Please design the pulley that turns the ball nut of a robot's lift. The nut hangs above it, and the 25 mm spindle slides and turns through both.

Measure down from the nut's lower face. The nut is 50 mm across there, with a 30 mm locating bore 2.5 deep and six M4 threads, 9 deep, on 39 mm. The belt is HTD 5M, 15 mm wide, with its middle at 28; the ratio asks for 44 teeth. The motor's pulley has flanges, this end needs none. The belt is led on from below. A bearing seat with a 66 mm bore surrounds the nut and begins at 2.

Peak lift is 630 N on a 25 mm lead, and the nut turns at up to 2,800 rpm. It is part of the moving mass, so keep it light. 1,000 a year.

Peak torque is 630 × 0.025/2π = 2.5 N m, about 72 N at the belt, so strength is no issue and aluminium keeps the inertia down. Toothed pulley stock in 6061-T6 brings the 44 teeth with it, and the rest is turned and drilled.

The teeth are 69 mm across and can't enter the 66 mm bearing seat. They are therefore only 17 mm long, for the 15 mm belt, and a 50 mm hub reaches up to the nut. Teeth and hub are 36.5 mm long together. Beyond them a 2 mm pilot centres the pulley in the nut.

Six M4 x 30 screws come from below. Their heads lie 13.5 mm deep, still inside the toothed part; in the hub a counterbore would leave a wall of under 2 mm. That leaves 7 mm of thread in the nut.

The bore is 26.5 mm and clears the spindle by 0.75 mm all round. The free end is bevelled to lead the belt on.

The model, in build123d:

```python
"""J3 nut pulley; J3 is the robot's lift.

z = 0 is the free lower end, where the belt is led on, and z points up: the nut's lower face lies at z = 36.5.
J3_BELT_Z and BALL_NUT_Z are heights over the underside of the robot's arm.
"""

import math
from functools import cache
from build123d import *

CLEARANCE = {3: 3.4, 4: 4.5, 5: 5.5, 6: 6.6, 8: 9}
COUNTERBORE = {3: 6.5, 4: 7.5, 5: 9.5, 6: 11}
SLIP = 0.02


def polar(d, angles, x=0):
    return [(x + d / 2 * math.cos(math.radians(a)), d / 2 * math.sin(math.radians(a))) for a in angles]


def bolt_circle(d, count, start=0, x=0):
    return polar(d, [start + 360 * k / count for k in range(count)], x)


BELT_PITCH = 5
BELT_W = 15
BELT_LAND = 0.57
GROOVE_R, GROOVE_DEPTH, GROOVE_FLANK, TOOTH_TIP_R, DRIVEN_TEETH = 1.53, 2.16, 6, 0.45, 44  # the HTD 5M groove


def pitch_radius(teeth):
    return teeth * BELT_PITCH / (2 * math.pi)


J3_BELT_Z = 42
QUILL_D = 25
NUT_D = 50
NUT_SCREWS = bolt_circle(39, 6)
NUT_PILOT = (30, 2)
BALL_NUT_Z = 70
QUILL_WAY = QUILL_D + 1.5
PULLEY_FACE, PULLEY_LEAD_IN, PILOT_EDGE = BELT_W + 2, 1, 0.4
J3_PULLEY_Z = J3_BELT_Z - PULLEY_FACE / 2
J3_PULLEY_L = BALL_NUT_Z - J3_PULLEY_Z
J3_PULLEY_GRIP = 23
UP = (Align.CENTER, Align.CENTER, Align.MIN)


def boss(d, z0, z1, at=((0, 0),), mode=Mode.ADD, on=Plane.XY):
    """Round bosses between two heights over a plane."""
    with Locations(*[on.location * Pos(x, y, min(z0, z1)) for x, y in at]):
        Cylinder(d / 2, abs(z1 - z0), align=UP, mode=mode)


def bore(d, z0, z1, at=((0, 0),), on=Plane.XY):
    boss(d, z0, z1, at, Mode.SUBTRACT, on)


def section(*points):
    """A half section (radius, height) to revolve about z."""
    return Face(Wire.make_polygon([(r, 0, z) for r, z in points]))


def prism(outline, z0, z1, mode=Mode.ADD, on=Plane.XY):
    extrude(outline.moved(on.location * Pos(0, 0, z0)), amount=z1 - z0, dir=on.z_dir, mode=mode)


def tip_radius(teeth):
    return pitch_radius(teeth) - BELT_LAND


@cache
def tooth_plan(teeth):
    """Round-bottomed grooves with flared flanks and rounded tips; one lies on +x."""
    r, flank = tip_radius(teeth), math.radians(GROOVE_FLANK)
    x, y = r - GROOVE_DEPTH + GROOVE_R * (1 - math.sin(flank)), GROOVE_R * math.cos(flank)
    mouth = y + GROOVE_DEPTH * math.tan(flank)
    with BuildSketch() as groove:
        with BuildLine():
            ThreePointArc((x, -y), (r - GROOVE_DEPTH, 0), (x, y))
            Polyline((x, y), (x + GROOVE_DEPTH, mouth), (x + GROOVE_DEPTH, -mouth), (x, -y))
        make_face()
    with BuildSketch() as plan:
        Circle(r)
        with PolarLocations(0, teeth):
            add(groove.sketch, mode=Mode.SUBTRACT)
        fillet([v for v in plan.vertices() if math.hypot(v.X, v.Y) > r - 0.01], TOOTH_TIP_R)
    return plan.sketch


length = J3_PULLEY_L
grip = J3_PULLEY_GRIP

r, top = tip_radius(DRIVEN_TEETH), length + NUT_PILOT[1]
with BuildPart() as pulley:
    prism(tooth_plan(DRIVEN_TEETH), 0, PULLEY_FACE)
    revolve(section((r - PULLEY_LEAD_IN, 0), (r + 1, 0), (r + 1, PULLEY_LEAD_IN + 1)), Axis.Z, mode=Mode.SUBTRACT)
    boss(NUT_D, 0, length)
    boss(NUT_PILOT[0] - SLIP, length, top)
    chamfer(pulley.edges().sort_by(Axis.Z)[-1], PILOT_EDGE)
    bore(QUILL_WAY, 0, top)
    bore(CLEARANCE[4], 0, length, NUT_SCREWS)
    bore(COUNTERBORE[4], 0, length - grip, NUT_SCREWS)

result = pulley.part
```
